- Ties together the two side plates of a gimbal's upright, so that they bend as one.
- The plates are 3 mm thick, with 30 mm between their inner faces. One face is the datum.
- At each end an M3 x 8 button-head screw comes through a 3.4 mm hole.
- Cables run between the plates, past the spacers, and must not be cut.
- The upright carries less than 3 kg, or 90 N in a 3 g landing, shared by three spacers and the fittings at its ends.
- Vibration; visible from outside.
- 600 a year.

Length is the dimension that counts: 30 mm, with both ends square, or the plates are pulled out of parallel. A lathe gives that from bar.

A round 6 mm post leaves 1.5 mm of wall round an M3 thread and covers the rim of the 3.4 mm plate hole. It also has no edges along its length to chafe the cables, and the ends are chamfered 0.3 mm.

Each screw reaches 5 mm beyond its plate. The threads are 7 mm deep, so the screw clamps before it bottoms, and the middle of the post stays solid. 6061 aluminium holds these threads at the small load and can be anodised in colour, as the spacers are seen.

CAD program (build123d, mm):

```python
"""Upright spacer."""

from build123d import *

PITCH = {2: 0.4, 3: 0.5, 4: 0.7}
STANDOFF_D = 6
STANDOFF_THREAD = 7
UPRIGHT_GAP = 30
UP = (Align.CENTER, Align.CENTER, Align.MIN)
Z = Vector(0, 0, 1)


def facing(point, way):
    return Plane(point, z_dir=way).location


def hole(d, depth, points, way=-Z, lead_in=0.0):
    """Holes that start at the points and run along way."""
    with Locations(*[facing(p, way) for p in points]):
        Cylinder(d / 2, depth, align=UP, mode=Mode.SUBTRACT)
        if lead_in:
            Cone(d / 2 + lead_in, d / 2, lead_in, align=UP, mode=Mode.SUBTRACT)


def tapped(m, depth, points, way=-Z):
    """Blind threads, drilled three pitches deeper."""
    hole(m, depth, points, way)
    hole(m - PITCH[m], depth + 3 * PITCH[m], points, way)


length = UPRIGHT_GAP
d = STANDOFF_D

with BuildPart() as post:
    Cylinder(d / 2, length, align=UP)
    chamfer(post.edges().filter_by(GeomType.CIRCLE), 0.3)
    tapped(3, STANDOFF_THREAD, [(0, 0, length)])
    tapped(3, STANDOFF_THREAD, [(0, 0, 0)], Z)

result = post.part
```
